Please design the rigid inside of a robot finger's first link. Datum: its lower pivot, z toward the fingertip, x toward the grip, y along the pivot.

- Lower pivot: it turns from −70 to 10 degrees toward the grip in a slot 22 mm wide, whose end walls stop it, on two flanged bushes (body 6.9, flange 10 × 1). Between them sit a pulley, 26 across and 13.6 long, and its spring; both go in from the grip side.
- Upper pivot, z = 50: the next link's tongue, 21 wide and 12 in radius, bends 0 to 100 degrees and needs stops. Its pivot discs are keyed by 9 mm hexagons. The fixed leg of its return spring, 1 mm wire and 16 long, presses on this link at y = −6.35.
- A tendon in the plane y = 4 pulls up to 171 N behind a roller, 8.6 × 3, on a 3 × 26 pin at x = −2, z = 31.
- A 1.5 mm rubber sleeve, 32 wide outside, covers it; its hollow cushion on the grip side needs room to dent inward. A back plate has M2 screws at y = ±6, z = 21 and 31.

A 15 N push acts 56 mm beyond the upper pivot. Indoor use, 40 a year.

The slits, pockets and captive-nut slots all meet inside one piece, so it is printed in resin. It lies on its back, which runs the layers along the link and lets the channel drain.

The tongue is 21 mm wide, 0.5 mm clear of its slot on each side. Its two 7 mm bush seats are reamed in one pass, to keep them in line. The pulley's pocket opens toward the grip.

At z = 50 a fork 22 mm wide takes the next tongue. Two teeth stop it against the 15 × 56 = 840 N mm of a push. Each grows from a cheek and from the floor, so it is held on two sides. The hexagon holes have 0.3 mm of play.

The tendon's slit is 1.6 mm wide. The roller's pocket stands 0.3 mm off its rim, so a slack line can't leave the groove. The pin's hole is blind, with a 1.5 mm hole in its floor for draining and for a punch.

The part in CadQuery (millimetres):

```python
"""First core."""

import math
import cadquery as cq

RANGE = (-70, 10)  # degrees toward the grip, at the lower pivot
RUBBER = 1.5
SLIP = 0.1


class FIRST:
    length, back, front, half, knuckle, edge, root = 50, 12.5, 7, 16, 12, 4, 16
    pin, pin_length = (-2, 31), 26
    bridge, bridge_top = (37, 45), 12.3
    plate_top, plate_holes = 15, (21, 31)


NECK_BLEND_R = 3
LEDGE_Z = 14.4
TOE = (13.7, 7.7)
PLATE_HOLE_Y = 6
PLATE_CROWN_R = 90
PLATE_NUT_DEPTH = 5.5
SPINE_HALF = 8
SPINE_DEPTH = 2.5


class BASE_SPRING:
    wire, r, turns, slant, moving = 1.2, 9.5, 6, 75, 13


class MIDDLE_SPRING:
    wire, r, slant, fixed = 1, 7, 35, 16


COIL_GAP, COIL_PLAY, LEG_PLAY, LEG_WALL, LEG_FUNNEL, PARKED = 0.01, 0.15, 0.4, 2, (1.2, 7), 5
MAIN_Y, GROOVE_WIDTH, SLIT_WIDTH, CHANNEL_X = 4, 1, 1.6, -4.8
KEEPER_GAP, SIDE_PLAY = 0.3, 0.2  # walls stand this close to each wheel, so a slack tendon can't leave its groove
PIN_D, KNOCK_OUT_D = 3, 1.5
ROLLER_WHEEL, ROLLER_WIDTH = 4.3, 3


class BASE_PIVOT:
    r, half, wheel, room, shell, spring = 13, 10.5, 13, 10.8, -6, BASE_SPRING


class MIDDLE_PIVOT:
    half, seat, line_y, spring = 10.5, 12.4, MAIN_Y, MIDDLE_SPRING


FORK_GAP = 0.5
SPIGOT_AF = 9
LEAD_IN = 0.3
FORK_LEAD_IN = 0.6
SPIGOT_PLAY = 0.3  # across the flats of two printed hexagons


class BUSH:
    seat, flange_d, flange_t, recess = 7, 10, 1, 0.65  # leaves 0.3 of side play in the fork


CHEEK = 3.5
CHEEK_HUB_R = 6.3
TOOTH = (6, 48)  # the flanks of a fork's stop teeth, in degrees from its floor toward the grip
PULLEY_FLANGE = 0.7


class M2:
    af, nut, hole = 4, 1.6, 2.2


SUNK_HEAD_D = 4.5
POCKET_PLAY = 0.2
FAR = 150


def turned(point, angle):
    """A point (x, z) turned toward the grip."""
    c, s = math.cos(math.radians(angle)), math.sin(math.radians(angle))
    return point[0] * c + point[1] * s, point[1] * c - point[0] * s


def both(size):
    return -size, size


def about(middle, width):
    return middle - width / 2, middle + width / 2


def block(x, y, z):
    middle = tuple(sum(span) / 2 for span in (x, y, z))
    return cq.Workplane("XY", origin=middle).box(*(abs(b - a) for a, b in (x, y, z)))


def barrel(at, r, y):
    """A cylinder along y about (x, z)."""
    return cq.Workplane("XZ", origin=(at[0], max(y), at[1])).circle(r).extrude(abs(y[1] - y[0]))


def prism(points, y):
    """A side view (x, z) extruded along y."""
    return cq.Workplane("XZ", origin=(0, max(y), 0)).polyline(points).close().extrude(abs(y[1] - y[0]))


def sector(start, end):
    """A wedge about a pivot, between two angles from -z toward the grip."""
    return [(0, 0), *[turned((0, -FAR), -angle) for angle in (start, (start + end) / 2, end)]]


def lead_in(at, r, depth, y):
    """A chamfer on the mouth, at y, of a hole of radius r about (x, z)."""
    way = math.copysign(1, y)
    return cq.Solid.makeCone(r, r + depth, depth, cq.Vector(at[0], y - way * depth, at[1]), cq.Vector(0, way, 0))


def pocket_half(pivot):
    return pivot.half - CHEEK


def coil_y(pivot):
    """Where a spring's coil starts, with its fixed leg: against the cheek that is away from the tendon."""
    return pivot.spring.wire / 2 + COIL_PLAY - pocket_half(pivot)


def leg_seat(pivot):
    """The slot in a fork for a spring's fixed leg: a floor to press on and a wall on each side. Above the leg, the inner wall opens into a funnel."""
    spring, (flare, height) = pivot.spring, LEG_FUNNEL
    half = spring.wire / 2 + LEG_PLAY
    section = [(0, -half), (height, -half), (height, half + flare), (LEG_WALL, half), (0, half)]
    return (
        cq.Workplane("XY", origin=(-spring.r - spring.wire / 2, coil_y(pivot), 0))
        .polyline(section).close()
        .extrude(-(spring.fixed + 2 * LEG_PLAY))
        .rotate((0, 0, 0), (0, 1, 0), -spring.slant)
    )


def fork_lead_in(pivot, r):
    """Chamfers on the inner rims of a fork's cheeks, whose radius is r."""
    half = pivot.half + FORK_GAP
    side = [(r - FORK_LEAD_IN, half), (r + FORK_LEAD_IN, half + 2 * FORK_LEAD_IN)]
    return (
        cq.Workplane("XY")
        .polyline([*[(x, -y) for x, y in side], *side[::-1]]).close()
        .revolve(360, (0, 0, 0), (0, 1, 0))
        .cut(block(both(FAR), both(FAR), (-FAR, r / 2)))
    )


def spigot_holes(part, z, half):
    """The hexagon that keys both discs of a pivot; its mouths lie half from the middle.
    The two flats on which the tendon pulls the pivot lie close to the spigot, so the tongue runs clear in its fork; the play is at the others."""
    x, rise = turned((0, (SPIGOT_PLAY - SLIP) / math.sqrt(3)), 60)
    hexagon = (
        cq.Workplane(cq.Plane(origin=(x, FAR, z + rise), xDir=(0, 0, 1), normal=(0, -1, 0)))
        .polygon(6, (SPIGOT_AF + SPIGOT_PLAY) / math.cos(math.pi / 6))
        .extrude(2 * FAR)
    )
    part = part.cut(hexagon)
    for y in both(half):
        part = part.cut(cq.Workplane(obj=lead_in((x, z + rise), SPIGOT_AF / 2, FORK_LEAD_IN - SLIP, y)))
    return part


def shank(link, inset=0):
    """The phalanx from its root to the end of its knuckle: the rubber's outside, or with an inset its inside and the core."""
    r, front, low = link.knuckle - inset, link.front - inset, link.root - 6
    half, blend = link.half - inset, NECK_BLEND_R + inset
    lean = math.degrees(math.atan2(link.back - link.knuckle, link.length - link.root))
    touch = turned((-r, 0), lean)
    nape = (touch[0], link.length + touch[1])
    heel = (nape[0] - (nape[1] - low) * math.tan(math.radians(lean)), low)
    # the middle of the neck's blend, seen from the knuckle's
    neck = (front + blend, -math.sqrt((r + blend) ** 2 - (front + blend) ** 2))
    throat = (neck[0] * r / (r + blend), link.length + neck[1] * r / (r + blend))
    return (
        cq.Workplane("XZ", origin=(0, half, 0))
        .moveTo(*nape)
        .lineTo(*heel)
        .lineTo(front, low)
        .lineTo(front, link.length + neck[1])
        .tangentArcPoint(throat, relative=False)
        .threePointArc((0, link.length + r), nape)
        .close()
        .extrude(2 * half)
        .edges("(<Y or >Y) and (not <Z)")
        .fillet(link.edge - inset)
        .cut(block(both(FAR), both(FAR), (-FAR, link.root)))
    )


def spine(link):
    """Where the core comes up through the rubber, under the back plate."""
    return block((-FAR, SPINE_DEPTH - link.knuckle), both(SPINE_HALF), (0, link.bridge[0]))


def bridge(link):
    """The white bar across the back, behind the fork."""
    return (
        block((-link.bridge_top, SPINE_DEPTH - link.knuckle), both(link.half - link.edge + 1), link.bridge)
        .edges("|Z and <X")
        .fillet(1)
    )


def fork_room(link, pivot):
    """The room for the next tongue, less the two teeth that stop it; each grows from a cheek and from the floor."""
    half, seat = pivot.half + FORK_GAP, pivot.seat
    floor = link.bridge[1] - link.length
    x = math.sqrt(seat ** 2 - floor ** 2)
    room = (
        cq.Workplane("XZ", origin=(0, half, 0))
        .moveTo(-x, floor)
        .threePointArc((0, -seat), (x, floor))
        .lineTo(seat, floor)
        .lineTo(seat, floor + 2 * seat)
        .lineTo(-seat, floor + 2 * seat)
        .lineTo(-seat, floor)
        .close()
        .extrude(2 * half)
    )
    for way in (-1, 1):
        y = (way * (pocket_half(pivot) + 0.3), way * half)
        room = room.cut(prism(sector(*TOOTH), y).cut(barrel((0, 0), CHEEK_HUB_R + 0.2, y)))
    return room.translate((0, 0, link.length))


def pivot_bore(pivot):
    """The seats of a tongue's two flanged bushes, which are reamed in line."""
    r, flange_r, y = BUSH.seat / 2, BUSH.flange_d / 2 + SLIP, pivot.half - BUSH.recess
    end = y + BUSH.flange_t + 1
    side = [(r, y - LEAD_IN), (r + LEAD_IN, y), (flange_r, y), (flange_r, end), (0, end)]
    return (
        cq.Workplane("XY")
        .polyline([*side, *[(x, -y) for x, y in side[::-1]]]).close()
        .revolve(360, (0, 0, 0), (0, 1, 0))
    )


def pin_seat(part, link, half):
    """A roller's pin goes in as far as a floor, and its tail is glued, far from the roller. The small hole drains the print and takes a punch."""
    return (
        part
        .cut(barrel(link.pin, (PIN_D + SLIP) / 2, (-half, link.pin_length / 2)))
        .cut(barrel(link.pin, KNOCK_OUT_D / 2, (0, half)))
        .cut(cq.Workplane(obj=lead_in(link.pin, PIN_D / 2, LEAD_IN, -half)))
    )


def open_pocket(at, r, y):
    """A round pocket that is open toward the grip, from where its wheel goes in."""
    x, z = at
    return (
        cq.Workplane("XZ", origin=(0, max(y), 0))
        .moveTo(FAR, z - r)
        .lineTo(x, z - r)
        .threePointArc((x - r, z), (x, z + r))
        .lineTo(FAR, z + r)
        .close()
        .extrude(abs(y[1] - y[0]))
    )


def wheel_y(first, last):
    """Across a pulley's wheel, from the flange before its first groove to the one after its last."""
    return first - GROOVE_WIDTH / 2 - PULLEY_FLANGE, last + GROOVE_WIDTH / 2 + PULLEY_FLANGE


def wheel_pocket(wheel, y):
    low, high = wheel_y(y, y)
    return open_pocket((0, 0), wheel + KEEPER_GAP, (low - SIDE_PLAY, high + SIDE_PLAY + SLIP))


def spring_wrap(pivot, angle):
    """Degrees of coil in a return spring when its joint stands at that angle."""
    return 360 * pivot.spring.turns + pivot.spring.slant + angle


def coil_pitch(pivot):
    """The springs are close wound."""
    return pivot.spring.wire + COIL_GAP


def coil_length(pivot, angle):
    return coil_pitch(pivot) * spring_wrap(pivot, angle) / 360


def pulley_pocket(part, pivot):
    """The pocket for pulley and spring, and a slit for each of the spring's legs. Out of its fork, the fixed leg rests on the end of its slit."""
    spring, half = pivot.spring, pocket_half(pivot)
    floor, width = -spring.r - spring.wire / 2, spring.wire + 2 * LEG_PLAY
    parked = [turned(p, PARKED - spring.slant - RANGE[0]) for p in ((floor, 0), (floor, -20), (0, -20), (0, 0))]
    part = (
        part
        .cut(open_pocket((0, 0), pivot.room, both(half)))
        .cut(block((pivot.shell, FAR), both(half), (-FAR, 0)))
        .cut(prism(parked, (-half, coil_y(pivot) + width / 2)))
    )
    moving_y = coil_y(pivot) + coil_length(pivot, sum(RANGE) / 2)
    slits = [(floor, wheel_y(MAIN_Y, MAIN_Y)[0] + SLIP), (CHANNEL_X, MAIN_Y)]
    for x, y in slits:  # above a pulley, the leg's slit runs into the tendon's
        part = part.cut(block((x, FAR), (moving_y - width / 2, y), (0, spring.moving + LEG_PLAY)))
    return part


def plate_fixings(part, link):
    """The back plate's screws, whose heads lie just under the plate's crown, and the slots in which their nuts slide in from the sides."""
    sunk = (PLATE_HOLE_Y + SUNK_HEAD_D / 2) ** 2 / (2 * PLATE_CROWN_R) + 0.05
    head_x = sunk - link.plate_top
    width, run = M2.af + POCKET_PLAY / 2, 10
    corner = width / math.sqrt(3)
    slot = [(-corner, 0), (-corner / 2, -width / 2), (run, -width / 2), (run, width / 2), (-corner / 2, width / 2)]
    for z in link.plate_holes:
        for y in both(PLATE_HOLE_Y):
            screw = cq.Plane(origin=(head_x, y, z), xDir=(0, y, 0), normal=(1, 0, 0))
            nut = cq.Plane(origin=(head_x + PLATE_NUT_DEPTH, y, z), xDir=(0, y, 0), normal=(1, 0, 0))
            part = (
                part
                .cut(cq.Workplane(screw).circle(M2.hole / 2).extrude(8.5))
                .cut(cq.Workplane(nut).polyline(slot).close().extrude(M2.nut + POCKET_PLAY))
            )
    return part


def core_shank(link, pivot):
    """A core from its root on: the shank, its spine and the fork for the next phalanx."""
    half = link.half - RUBBER - SLIP
    part = (
        shank(link, RUBBER + SLIP)
        .union(shank(link).intersect(spine(link)))
        .union(bridge(link))
        .cut(fork_room(link, pivot))
        .cut(fork_lead_in(pivot, link.knuckle - RUBBER - SLIP).translate((0, 0, link.length)))
        .cut(leg_seat(pivot).translate((0, 0, link.length)))
    )
    part = spigot_holes(part, link.length, half)
    return pin_seat(part, link, half)


def tendon_way(part, link, pivot):
    """The slit that leads a tendon along a core to the next pivot, and the pocket of the roller behind which it runs."""
    return (
        part
        .cut(block((CHANNEL_X, FAR), about(pivot.line_y, SLIT_WIDTH), (0, link.length)))
        .cut(open_pocket(link.pin, ROLLER_WHEEL + KEEPER_GAP, about(pivot.line_y, ROLLER_WIDTH + 2 * SIDE_PLAY)))
    )


link, pivot = FIRST, BASE_PIVOT
tongue = (
    cq.Workplane("XZ", origin=(0, pivot.half, 0))
    .moveTo(pivot.r, 0)
    .lineTo(*TOE)
    .lineTo(link.front, link.root)
    .lineTo(-link.back, link.root)
    .lineTo(-pivot.r, 0)
    .threePointArc((0, -pivot.r), (pivot.r, 0))
    .close()
    .extrude(2 * pivot.half)
)
collar = block((-link.back, link.front), both(link.half), (LEDGE_Z, link.root)).edges("|Z").fillet(link.edge)

part = tongue.union(collar).union(core_shank(link, MIDDLE_PIVOT))
part = pulley_pocket(part, pivot)
part = part.cut(wheel_pocket(pivot.wheel, MAIN_Y))
part = tendon_way(part, link, MIDDLE_PIVOT)
part = part.cut(block((CHANNEL_X, FAR), both(link.half - 4.5), (link.root + 1, link.pin[1] - 3.5)))  # more room for the cushion
part = part.cut(pivot_bore(pivot))
part = plate_fixings(part, link)

result = part
```
